A small solenoid trips a circuit breaker by driving this plunger 3 mm against a lever. Measured back from the outer face of the solenoid's front plate, the plate is 1.21 mm thick with a 2.0 mm hole, and a bore of 3.8 mm follows, through the coil, where draft narrows it to 3.66 mm halfway, and a rear plate that ends at 18 mm. The lever rests 1.5 mm in front of the datum, and a housing wall at 21.0 mm stops the plunger's return. A coil spring of 3.2 mm outside and 2.75 mm inside diameter surrounds the plunger behind the front plate and needs 6.3 mm of length at rest. The coil has 580 turns and gets about 10 A for one mains cycle. Production is 300,000 a year.

The plunger is both magnet core and push rod, so it is one piece of soft low-carbon steel. Cold heading extrudes the thin pin from the wire in the die, with no turning and no waste at this volume. Zinc keeps off rust.

The pin is 1.8 mm in diameter and 9 mm long. It slides in the 2.0 mm hole, clears the inside of the spring, and reaches the lever at rest. The shoulder behind it stands 6.3 mm from the front plate, as the spring requires.

The body is 3.5 mm in diameter, with 0.08 mm clearance all round at the narrowest point of the bore, and 13.5 mm long. At rest it ends at the housing wall, and after 3 mm it is flush with the rear plate, so the flux always has its path there.

Across the 6.3 mm gap, 5,800 ampere-turns give about 1.2 T and 4 N on the shoulder. That is an estimate to be tested.

The model, in FreeCAD:

```python
"""Plunger. Z runs back from the tip of the pin, which at rest is 1.5 mm in front of the front plate's outer face."""

import FreeCAD as App
import Part
from FreeCAD import Vector

PLUNGER_L = 22.5
PLUNGER_D = 3.5
PUSH_L = 9
PUSH_D = 1.8

push = Part.makeCylinder(PUSH_D / 2, PUSH_L)
body = Part.makeCylinder(PLUNGER_D / 2, PLUNGER_L - PUSH_L, Vector(0, 0, PUSH_L))
plunger = push.fuse(body).removeSplitter()

result = plunger
Part.show(result)
```
